This plate closes a surgical robot's camera link from below and carries the upright spindle on which the camera unit turns.

Datum: swivel axis x = 0, underside z = 0.
- Link's rebate: 16 deep, x -59 to 253, 106 wide, front end round, rear corners of radius 29; 5 mm holes at x -52 for a dowel and at x 246 for a diamond pin; M4 side screws at x 11, 34, 103, 188, z 10.
- Spindle at x 200, in two 25 x 47 x 12 bearings, z 2 to 14 and 25 to 37.
- Load: 18 N·m tilting, 470 N belt pull at z 52.
- Motor screws above at x 95 and 119, y ±12, reached from below; the M5 screw of the motor's pulley, at x 107, y 0, goes in from below once the plate is in place.
- Driver: M3 at x 57, y ±31.
- A 7 mm cable goes down at x 0 and up at x 104; a 4 mm brake lead goes down beside it and up at x -24, y 18.
- Swivel's brake above, round x 0: 46 wide, ends at z 17; its hub, 18 wide, ends at z 14.
- M12 cable glands at x 143 and 165, y 41.
- Cover below: centre x 35, inner walls y ±35, M3 holes 34 apart, z -6.
- Two a year.

Floor and bearing housing are one piece, so the spindle stands square to the face that the two pins locate. I mill it from 6061 plate in two set-ups, bore the bearing seat and drill the side threads on edge.

The plate fills the 16 mm rebate. Around the spindle a 68 mm boss rises to 37 mm, deep enough for both bearings. Their centres are 23 mm apart, so 18 N·m becomes 18 / 0.023 = 783 N on each. The belt pulls 21 mm above the upper one's centre, which adds 470 × 44 / 23 = 899 N there and 470 × 21 / 23 = 429 N on the lower one. The upper bearing so carries 1682 N at most; a 6005 bears about 6 kN at rest. A 2 mm lip below holds the lower outer ring and takes the hanging weight; two M5 screws at the top keep the bearings in.

Two windows let the cable loop through. The rear one also clears the swivel's hub and lets the brake lead turn back up; the front one also opens the way to the motor screws at x 95 and the pulley's screw. Two 7 mm holes reach the other pair. Ribs 12 mm high under the plate carry the cover's M3 threads. The rim is 0.05 mm smaller than the rebate on each flank and stays unpainted, so it slips in without rocking.

CAD program (CadQuery, mm):

```python
"""Scope floor."""

import cadquery as cq

COVER_WALL = 3
LINK_R = 60
SCOPE_L, SCOPE_H, SCOPE_TAIL, SCOPE_WALL, SCOPE_FLOOR = 200, 104, 66, 7, 16
SCOPE_DOWELS = [(-52, 0), (246, 0)]
SCOPE_SCREW_XS = (11, 34, 103, 188)
SCOPE_SCREW_Z = -94
SCOPE_DRIVER_X = 57
SCOPE_GLANDS = [(143, 41), (165, 41)]
SCOPE_BELLY_X = 35
HUMP_W = 76
HUMP_SCREW_PITCH = 34
LUG_H = 12
HUB_PIN_D = 5
DRIVER_PITCH = 62
YAW_CENTRES = 93
YAW_MOTOR_PCD = 35
YAW_BEARING, YAW_BEARING_ZS, YAW_SEAT_H, YAW_KEEPER_PITCH = (25, 47, 12), (2, 25), 37, 54.4
PITCH = {3: 0.5, 4: 0.7, 5: 0.8}
YAW_SEAT_D = YAW_BEARING[1] + 0.02  # the large outer rings slip into H7 seats with retaining compound


def tap(plane, points, m, depth):
    """Blind tapped holes; the tap drill goes two pitches deeper."""
    thread = plane.pushPoints(points).circle(m / 2).extrude(-depth)
    drill = plane.pushPoints(points).circle((m - PITCH[m]) / 2).extrude(-(depth + 2 * PITCH[m]))
    return thread.union(drill)


r = LINK_R - SCOPE_WALL - 0.05  # rim and rebate are left bare of paint
tail_x, tail_r = SCOPE_WALL + 0.5 - SCOPE_TAIL, 30
nose_x = SCOPE_L - 0.5
top = cq.Workplane("XY", origin=(0, 0, SCOPE_FLOOR))

floor = (
    cq.Workplane("XY")
    .moveTo(tail_x + tail_r, r)
    .lineTo(nose_x, r)
    .threePointArc((nose_x + r, 0), (nose_x, -r))
    .lineTo(tail_x + tail_r, -r)
    .tangentArcPoint((tail_x, tail_r - r), relative=False)
    .lineTo(tail_x, r - tail_r)
    .tangentArcPoint((tail_x + tail_r, r), relative=False)
    .close()
    .extrude(SCOPE_FLOOR)
    .faces(">Z")
    .edges()
    .fillet(1)
)
floor = floor.copyWorkplane(top).pushPoints(SCOPE_DOWELS).hole(HUB_PIN_D, 10)

# Seat for the spindle's two bearings over a lip, with the holes of their keeper screws
floor = floor.union(top.center(SCOPE_L, 0).circle(68 / 2).extrude(YAW_SEAT_H - SCOPE_FLOOR))
seat = (
    cq.Workplane("XZ", origin=(SCOPE_L, 0, 0))
    .polyline([
        (0, YAW_SEAT_H),
        (YAW_SEAT_D / 2 + 0.3, YAW_SEAT_H),
        (YAW_SEAT_D / 2, YAW_SEAT_H - 0.3),
        (YAW_SEAT_D / 2, YAW_BEARING_ZS[0]),
        (0, YAW_BEARING_ZS[0]),
    ])
    .close()
    .revolve(360, (0, 0), (0, 1))
)
floor = floor.cut(seat).cut(cq.Workplane("XY").center(SCOPE_L, 0).circle(41 / 2).extrude(YAW_SEAT_H))
keepers = [(0, -YAW_KEEPER_PITCH / 2), (0, YAW_KEEPER_PITCH / 2)]
floor = floor.cut(tap(cq.Workplane("XY", origin=(SCOPE_L, 0, YAW_SEAT_H)), keepers, 5, 10))

for x0, x1, width, corner in ((-36, 20, 52, 10), (89, 113.5, 36, 5)):  # the cables loop through here
    window = (
        cq.Workplane("XY")
        .center((x0 + x1) / 2, 0)
        .rect(x1 - x0, width)
        .extrude(SCOPE_FLOOR)
        .edges("|Z")
        .fillet(corner)
    )
    floor = floor.cut(window)

motor_screw = YAW_MOTOR_PCD / 2 * 0.5**0.5
floor = (
    floor.copyWorkplane(top)
    .pushPoints([(SCOPE_L - YAW_CENTRES + motor_screw, y) for y in (-motor_screw, motor_screw)])
    .hole(7, SCOPE_FLOOR)  # a key reaches the motor's screws
)

# Two tapped ribs that carry a hump cover
lug_y = HUMP_W / 2 - COVER_WALL
lug = (
    cq.Workplane("XY")
    .center(SCOPE_BELLY_X, lug_y - 3)
    .rect(HUMP_SCREW_PITCH + 12, 6)
    .extrude(-LUG_H)
    .cut(
        cq.Workplane("XZ", origin=(SCOPE_BELLY_X, lug_y, -LUG_H / 2))
        .pushPoints([(-HUMP_SCREW_PITCH / 2, 0), (HUMP_SCREW_PITCH / 2, 0)])
        .circle(3 / 2)
        .extrude(6)
    )
)
floor = floor.union(lug).union(lug.mirror("XZ"))

floor = floor.cut(tap(top, [(SCOPE_DRIVER_X, -DRIVER_PITCH / 2), (SCOPE_DRIVER_X, DRIVER_PITCH / 2)], 3, 8))
floor = floor.copyWorkplane(top).pushPoints(SCOPE_GLANDS).hole(12, SCOPE_FLOOR)  # M12 x 1.5 glands for the manipulator's leads

side_screws = tap(
    cq.Workplane("XZ", origin=(0, -r, 0)),
    [(x, SCOPE_SCREW_Z + SCOPE_H) for x in SCOPE_SCREW_XS],
    4,
    8.5,
)
floor = floor.cut(side_screws).cut(side_screws.mirror("XZ"))

result = floor
```
